The caster of a field robot swivels freely under a bracket, and this housing holds its bearings. Measure down from the bracket's underside.

The bracket has four 9 mm holes at x ±51, y ±18 about the swivel axis. The fork's crown lies 48.5 mm down, with a 3 mm collar on its stem. Two sealed taper roller bearings, 25 × 47 × 15, stand back to back on the stem with 3 mm of shims, 35 mm across, between their cones. A nut 40 mm across and 10.5 high clamps them from above, on the bench, before the unit is bolted up.

The wheel pushes up with 1.24 kN, 2.5 in ruts, at 76 mm from the axis and in any direction. Mud and wash water reach it. One a robot, 30 a year.

Bearings, 3 mm gap and nut stack up to 43.5 mm, and the fork's collar leaves 45.5 mm under the bracket. So the housing is 45.5 mm high and the nut stays 2 mm below its top face.

I turn it from 6061-T6 bar. Each outer ring has its own seat of 46.98 mm, bored from its own end, with a 3 mm rib between them that both rings bear on. The rib's 40 mm bore clears the shims.

Round the bearings the barrel is 58 mm across, a wall of 5.5 mm. At the top it widens over a short cone into a flange 128 mm across and 8 mm thick, which leaves 5.4 mm outside the bolt holes. The trail gives 2.5 kN × 76 mm = 190 N m. On the bolts' narrow pitch of 36 mm, that is 2.6 kN each for an M8. Powder coat covers all but the seats.

CAD program (FreeCAD, mm):

```python
"""Swivel housing. Z points up from its lower end; the bracket's underside lies at z = 45.5."""

import FreeCAD as App
import Part
from FreeCAD import Vector

TUBE_D = 75
ARM_Z = 463
BRACKET_T = 5
BRACKET_BOLTS = [(x, y) for x in (-51, 51) for y in (-18, 18)]
BRACKET_Z = ARM_Z - TUBE_D / 2 - BRACKET_T
SWIVEL_Z = 375
SWIVEL_T = 8
BORE_32005 = 46.98
WIDTH_32005 = 15
SWIVEL_GAP = 3
CLEAR = {3: 3.4, 4: 4.5, 5: 5.5, 6: 6.6, 8: 9, 10: 11, 12: 13.5}


def holes(shape, points, d, depth):
    """Holes from the XY plane along its normal."""
    return shape.cut([Part.makeCylinder(d / 2, depth, Vector(x, y, 0)) for x, y in points])


def turned(profile):
    """Revolves corners (radius, z) about Z."""
    points = [Vector(r, 0, z) for r, z in profile]
    face = Part.Face(Part.makePolygon(points + points[:1]))
    return face.revolve(Vector(0, 0, 0), Vector(0, 0, 1), 360)


SWIVEL_H = BRACKET_Z - SWIVEL_Z
SWIVEL = [(24, 0), (28, 0), (29, 1), (29, SWIVEL_H - SWIVEL_T - 3), (32, SWIVEL_H - SWIVEL_T), (63, SWIVEL_H - SWIVEL_T), (64, SWIVEL_H - SWIVEL_T + 1), (64, SWIVEL_H),
          (24, SWIVEL_H), (BORE_32005 / 2, SWIVEL_H - 0.5), (BORE_32005 / 2, WIDTH_32005 + SWIVEL_GAP), (20, WIDTH_32005 + SWIVEL_GAP), (20, WIDTH_32005), (BORE_32005 / 2, WIDTH_32005), (BORE_32005 / 2, 0.5)]


def make_swivel_housing():
    housing = turned(SWIVEL)
    return holes(housing, BRACKET_BOLTS, CLEAR[8], SWIVEL_H)


result = make_swivel_housing()
Part.show(result)
```
